The operating panel of a robot mower sits on a flat aluminium lid, inside an opening in the outer cover. Heights are from the lid; x is astern of the wheel axle, y to the right of the centreline, all in mm.

The cover's opening runs from x −69 to 98 and y ±62; its underside is at height 67. When struck, the cover sways up to 7 mm. M4 threads in the lid are at x −45 and 35, y ±62, with spacer sleeves 7 across and 4 high, and washers 9 across on top of them.

It carries:
- a stick-on keypad, 46 × 60, centred at (−33, −17), as high as possible
- a toggle switch with a 12 mm neck at (−32, 37)
- a hinged stop button over x −1 to 85, y ±46. Its 4 mm pin runs across at x 11, height 50. Its rear edge is at height 49 and must move down 6, then land firmly.
- two springs, 6 outside, at (50, ±32), and two sensors at (66, ±15), each on tapping screws 16 apart across the machine.

Leads come up from the lid. Sun, rain, hard slaps by hand. 600 a year.

Three controls at different heights suggest a stepped, hollow box. It is moulded in ASA, which keeps its strength and colour in sunlight, with 2.5 mm walls, 1.5 degrees of draft and an open underside for the leads.

The main deck is at height 43, so the button's rear edge lands on it after exactly 6 mm and a slap goes straight into the deck. At the front left a tower rises to 65 mm, 2 mm under the cover, and gives the keypad a flat top. The switch stands beside it on the lower deck, in a 12.2 mm hole.

Two lugs carry the hinge pin. Their holes are reamed in line to 3.97 mm, so the pin is a press fit and the button turns on it. Pegs centre the springs, and bosses under the deck give the sensors' screws enough depth. An 8 mm and a 12 mm hole let the leads through.

The feet are 4 mm high, like the sleeves, so the screws tighten on metal and do not crush plastic.

CAD program (build123d, mm):

```python
"""Console. z runs up from the ground: the lid's top, where the brief's heights start, is at z = 203 (LID_TOP)."""

from build123d import *

SHEET = 3
BOX_Z = (96, 196)
FOAM_SET = 4
SLEEVE = (4.3, 7, FOAM_SET)  # what the screws through foam, rubber and plastic tighten on: bore, outside, length
LID_Z = BOX_Z[1] + FOAM_SET
LID_TOP = LID_Z + SHEET
SENSOR_BOLT = 8
CONSOLE_X, CONSOLE_HALF, CONSOLE_STEP_X, CONSOLE_TOP, CONSOLE_DECK, CONSOLE_WALL = (-62, 88), 54, -4, 268, 246, 2.5
CONSOLE_FOOT, TOWER_Y, SWITCH_AT = SLEEVE[2], (-CONSOLE_HALF, 20), (-32, 37)  # the main switch stands beside the keypad, in the hatch
CONSOLE_SCREWS = [(x, y) for x in (-45, 35) for y in (-62, 62)]
STOP_HALF = 46
STOP_PIVOT = (11, 253)
STOP_LUG_Y = 42.8
STOP_SPRING_AT = (50, 32)
STOP_SENSOR_AT = (66, 15)
ASTERN = (1, 0, 0)
LEFT = (0, -1, 0)
RIGHT = (0, 1, 0)
ON_FLOOR = (Align.CENTER, Align.CENTER, Align.MIN)


def facing(point, way, x=None):
    """A place at point with its z along way."""
    return Plane(point, x_dir=x or (RIGHT if abs(way[0]) > 0.9 else ASTERN), z_dir=way).location


def bores(d, places, length):
    """Cutters for holes along z of each place, reaching length / 2 to each side."""
    return [(p if isinstance(p, Location) else Pos(*p)) * Solid.make_cylinder(d / 2, length, Plane.XY.offset(-length / 2)) for p in places]


def rod(d, z0, z1, at=(0, 0)):
    return Solid.make_cylinder(d / 2, abs(z1 - z0), Plane((*at, min(z0, z1))))


CONSOLE_DRAFT = 1.5
STOP_PIN_SEAT = 3.97
STOP_SENSORS = [(STOP_SENSOR_AT[0], side * STOP_SENSOR_AT[1]) for side in (-1, 1)]
STOP_SPRINGS = [(STOP_SPRING_AT[0], side * STOP_SPRING_AT[1]) for side in (-1, 1)]
STOP_SENSOR_SCREWS = [(x, y + side * SENSOR_BOLT) for x, y in STOP_SENSORS for side in (-1, 1)]
KEYPAD_AT = (-33, sum(TOWER_Y) / 2)
CONSOLE_HOLES = [(*KEYPAD_AT, CONSOLE_TOP, 8), (42, 0, CONSOLE_DECK, 12), (*SWITCH_AT, CONSOLE_DECK, 12.2)]  # the keypad's lead, the sensors' leads, the main switch


def tub(x, y, z, inset):
    """A drafted block with rounded corners and edges, drawn in by inset."""
    with BuildPart() as part:
        with BuildSketch(Plane.XY.offset(z[0])), Locations((sum(x) / 2, sum(y) / 2)):
            RectangleRounded(x[1] - x[0] - 2 * inset, y[1] - y[0] - 2 * inset, 7 - inset)
        extrude(amount=z[1] - z[0] - inset, taper=CONSOLE_DRAFT)
        fillet(part.edges().group_by(Axis.Z)[-1], 3.5 - inset)
    return part.part


def console_body(inset):
    return [tub(CONSOLE_X, (-CONSOLE_HALF, CONSOLE_HALF), (LID_TOP, CONSOLE_DECK), inset), tub((CONSOLE_X[0], CONSOLE_STEP_X), TOWER_Y, (LID_TOP, CONSOLE_TOP), inset)]


def console_moulding():
    under = CONSOLE_DECK - CONSOLE_WALL
    with BuildPart() as part:
        add(console_body(0))
        with BuildSketch(Plane.XY.offset(LID_TOP)), Locations(*((x, 0) for x, _ in CONSOLE_SCREWS[::2])):
            SlotCenterToCenter(2 * CONSOLE_SCREWS[1][1], 14, rotation=90)
        extrude(amount=CONSOLE_FOOT, taper=CONSOLE_DRAFT)
        add(console_body(CONSOLE_WALL), mode=Mode.SUBTRACT)
        with BuildSketch(Plane.XY.offset(CONSOLE_DECK)), Locations(*((STOP_PIVOT[0], side * (STOP_LUG_Y - 1.8)) for side in (-1, 1))):
            Rectangle(11, 3.6)
        extrude(amount=STOP_PIVOT[1] + 4.5 - CONSOLE_DECK, taper=0.6)
        with Locations(*((*p, CONSOLE_DECK) for p in STOP_SPRINGS)):
            Cone(2.1, 1.9, 5, align=ON_FLOOR)
        with Locations(*((*p, under - 4) for p in STOP_SENSOR_SCREWS)):
            Cone(2.8, 3, 4, align=ON_FLOOR)
        add([rod(2.3, under - 4, CONSOLE_DECK, at) for at in STOP_SENSOR_SCREWS] + [rod(d, z - CONSOLE_WALL, z, (x, y)) for x, y, z, d in CONSOLE_HOLES], mode=Mode.SUBTRACT)
        add([Solid.make_cone(SLEEVE[1] / 2 + 0.1, SLEEVE[1] / 2 + 0.15, CONSOLE_FOOT, Plane((*p, LID_TOP))) for p in CONSOLE_SCREWS], mode=Mode.SUBTRACT)
    return part.part


STOP_AXIS = facing((STOP_PIVOT[0], 0, STOP_PIVOT[1]), LEFT)

with BuildPart() as part:
    add(console_moulding())
    add(bores(STOP_PIN_SEAT, [STOP_AXIS], 2 * STOP_HALF), mode=Mode.SUBTRACT)

result = part.part
```
